- Carries the control cabinet of a panel loader behind its stack: 625 mm wide, 250 mm deep, about 40 kg.
- Datum: x from the right-hand face of a steel column, y to the back from the cabinet's front, z from the cabinet's underside.
- Left end: meets the column at x = 0.
- Right end: passes behind a 100 mm square upright whose rear face lies at y = 0, from x = 720 to 820. A 3 mm cap closes the end flush with it.
- Two 100 mm square stubs at x = 167.5 and 567.5 leave its rear face and support the cabinet's rear half.
- The cabinet's floor takes three M5 screws from inside, at x = 127.5, 367.5 and 607.5, y = 65.
- A braking resistor hangs behind it, between the stubs: 280 x 60 mm, 1.2 kg, M5 holes at x = 236.5 and 498.5, z = -58.
- Still load, dusty hall, 60 needed a year.

The cabinet's weight sits behind the support, so the support is twisted as well as bent. A closed tube suits that: S235 hollow section, 100 x 100 x 5 mm, sawn to 817 mm. With its 3 mm cap it ends flush with the upright.

Strength doesn't set the size. Even with 400 N in the middle and free ends, 400 x 817 / 4 on 54 cm³ gives 1.5 MPa. What the 100 mm gives is faces: the stubs meet a rear face of their own height, and the 60 mm high resistor lies wholly on that face between them.

Three M5 threads in the top hold the cabinet and two in the rear hold the resistor. The tube's inside can't be reached with a nut, so the 5 mm wall is tapped. That is one diameter of thread, enough for the cabinet's screws, which only locate a standing load, and for the resistor's, which carry 12 N. The three holes in the top are drilled and tapped after welding, so they keep their places. The two in the rear lie 19 mm from the sides of the stubs, which are 100 mm long and leave no room there for a chuck or a tap wrench. These two are drilled and tapped before the stubs are welded on.

CAD program (build123d, mm):

```python
"""Cabinet bearer. Here z runs to the right from the column's face; x is to the back and y up, both from the tube's middle."""

from build123d import *

UP = (0, 0, 1)
DOWN = (0, 0, -1)
LEFT = (-1, 0, 0)
FRONT = (0, -1, 0)
CUT, FOOT = Mode.SUBTRACT, (Align.CENTER, Align.CENTER, Align.MIN)


def row(pitch, count, middle=0):
    return [middle + pitch * (k - (count - 1) / 2) for k in range(count)]


TUBE, TUBE_WALL, CAP_T = 100, 5, 3
BEARER_X = (435, 1205, 2125)
SOCKET_X = (BEARER_X[0] - TUBE, BEARER_X[2] + TUBE)
COLUMN = 200
COLUMN_X = (100, 1355)
CABINET_X = 1822.5
CABINET_SCREWS = row(240, 3)
RESISTOR_SCREWS = [(-131, -8), (131, -8)]


def boss(points, d, length, way=UP, mode=Mode.ADD):
    with Locations(*[Plane(p, z_dir=way).location for p in points]):
        Cylinder(d / 2, length, align=FOOT, mode=mode)


def bore(points, d, depth, way=DOWN):
    boss(points, d, depth, way, CUT)


def tube(w, h, wall, length):
    """Hollow section along z."""
    with BuildPart() as piece:
        with BuildSketch():
            RectangleRounded(w, h, 2 * wall)
            RectangleRounded(w - 2 * wall, h - 2 * wall, wall, mode=CUT)
        extrude(amount=length)
    return piece.part


start = COLUMN_X[1] + COLUMN / 2
with BuildPart() as piece:
    add(tube(TUBE, TUBE, TUBE_WALL, SOCKET_X[1] + TUBE / 2 - CAP_T - start))
    bore([(15, TUBE / 2, CABINET_X + x - start) for x in CABINET_SCREWS], 5, TUBE_WALL, FRONT)
    bore([(TUBE / 2, z, CABINET_X + x - start) for x, z in RESISTOR_SCREWS], 5, TUBE_WALL, LEFT)

result = piece.part
```
